The turning half of a pan joint carries a tablet's arm on one thin bearing. Datum: pan axis, underside of the bearing z = 0, front -y, mm.

- Bearing 40 x 52 x 7, pressed on from the arm's side; only the inner ring, up to 43 diameter, may be touched.
- Arm bracket: flat on top at z = 11, four M3 screws at (±6, ±13). A 4 mm cover ring of 40.2 bore lies between bearing and bracket.
- Drive: an M4 dog-point screw at (0, -14.5), put in from above, reaches a spool below.
- Spool and cable housing: 35 diameter, from z = -3 to 4.6. The cable leaves upward on the axis through a 10 mm grommet.
- Fixed deck at z = -3, walled at radius 24.5. A fixed stop spans 18 degrees each side of the front, from radius 21.9, up to z = -0.5; its ends are shaped to meet the whole flank of the hub's lug, root radius included. Travel ends 152 degrees either side of centre.
- Loads: 4.25 N m of bending at the top face, 2.5 N m against the stop.
- Yearly need: 1,200.

Seat, shoulder and bore share the bearing's axis, so the hub is turned from 6061-T6 bar, then milled for the holes and the lug. The seat is 40.02 mm, a light press that also takes up the bearing's play. A 43 mm shoulder touches the inner ring only.

The inside is a 36 mm bore, which clears the cable housing by 0.5 mm and leaves a 2 mm wall. Its ceiling at z = 6 is 1.4 mm above the spool and leaves a 5 mm roof for threads. Bending of 4.25 N m over screw rows 26 mm apart pulls one pair with 163 N, light for M3 in 5 mm of aluminium.

The end stop is a lug at the rear of the lower rim, 20 degrees wide and 2 mm high, reaching radius 24. It takes 109 N at 23 mm and has R1.6 roots.

CAD program (FreeCAD, mm):

```python
"""Pan hub. The bearing alone locates it; its skirt covers the spool and cable housing.

Here z = 0 lies 58 mm below the bearing's underside, which is at BEARING_Z.
"""

import math

import FreeCAD as App
import Part
from FreeCAD import Vector

WALL = 2
DRUM_TOP = 65
BEARING_BORE = 40
BEARING_W = 7
HUB_D = BEARING_BORE + 0.02
INNER_LAND_D = 43
BEARING_Z = DRUM_TOP - BEARING_W
DECK_Z = 53
DECK_TOP = DECK_Z + WALL
HUB_LOW, HUB_TOP, HUB_BORE, HUB_CEILING, HUB_LEAD_D = DECK_TOP + 0.5, 69, 36, 64, 10
HUB_SCREWS = [(side * 6, y) for y in (13, -13) for side in (1, -1)]
LUG_R = 24
LUG_HALF_ANGLE = 10
LUG_H = 2
LUG_FILLET = 1.6
DRIVE_R = 14.5
DRIVE_THREAD_D = 4


def turned(corners):
    """Revolves a half section of (radius, z) about Z."""
    points = [Vector(r, 0, z) for r, z in corners]
    face = Part.Face(Part.makePolygon(points + points[:1]))
    return face.revolve(Vector(0, 0, 0), Vector(0, 0, 1), 360)


def holes(spots, d):
    depth = HUB_TOP - HUB_CEILING
    return [Part.makeCylinder(d / 2, depth, Vector(x, y, HUB_CEILING)) for x, y in spots]


def lug_outline(z=HUB_LOW):
    land = INNER_LAND_D / 2
    half = math.radians(LUG_HALF_ANGLE)

    def spot(r, angle):
        """Point at radius r, with the angle measured from +y towards +x."""
        return Vector(r * math.sin(angle), r * math.cos(angle), z)

    def mirrored(p):
        return Vector(-p.x, p.y, p.z)

    # The fillets run from the round land into the lug's radial sides
    centre_r = land + LUG_FILLET
    centre_angle = half + math.asin(LUG_FILLET / centre_r)
    centre = spot(centre_r, centre_angle)
    on_land = spot(land, centre_angle)
    on_side = spot(math.sqrt(centre_r**2 - LUG_FILLET**2), half)
    towards_corner = (on_land - centre) + (on_side - centre)
    towards_corner.normalize()
    middle = centre + towards_corner * LUG_FILLET
    tip = spot(LUG_R, half)

    edges = [
        Part.Arc(on_land, middle, on_side).toShape(),
        Part.LineSegment(on_side, tip).toShape(),
        Part.Arc(tip, Vector(0, LUG_R, z), mirrored(tip)).toShape(),
        Part.LineSegment(mirrored(tip), mirrored(on_side)).toShape(),
        Part.Arc(mirrored(on_side), mirrored(middle), mirrored(on_land)).toShape(),
        Part.Arc(mirrored(on_land), Vector(0, -land, z), on_land).toShape(),
    ]
    return Part.Face(Part.Wire(edges))


seat, land, bore = HUB_D / 2, INNER_LAND_D / 2, HUB_BORE / 2
hub = turned([(0, HUB_TOP), (seat - 0.5, HUB_TOP), (seat, HUB_TOP - 0.5), (seat, BEARING_Z), (land, BEARING_Z), (land, HUB_LOW), (0, HUB_LOW)])
hub = hub.fuse(lug_outline().extrude(Vector(0, 0, LUG_H))).removeSplitter()
hub = hub.cut(turned([(0, HUB_LOW), (bore + 0.4, HUB_LOW), (bore, HUB_LOW + 0.4), (bore, HUB_CEILING), (0, HUB_CEILING)]))
for spots, d in (([(0, 0)], HUB_LEAD_D), (HUB_SCREWS, 3), ([(0, -DRIVE_R)], DRIVE_THREAD_D)):
    for hole in holes(spots, d):
        hub = hub.cut(hole)

result = hub.removeSplitter()
Part.show(result)
```
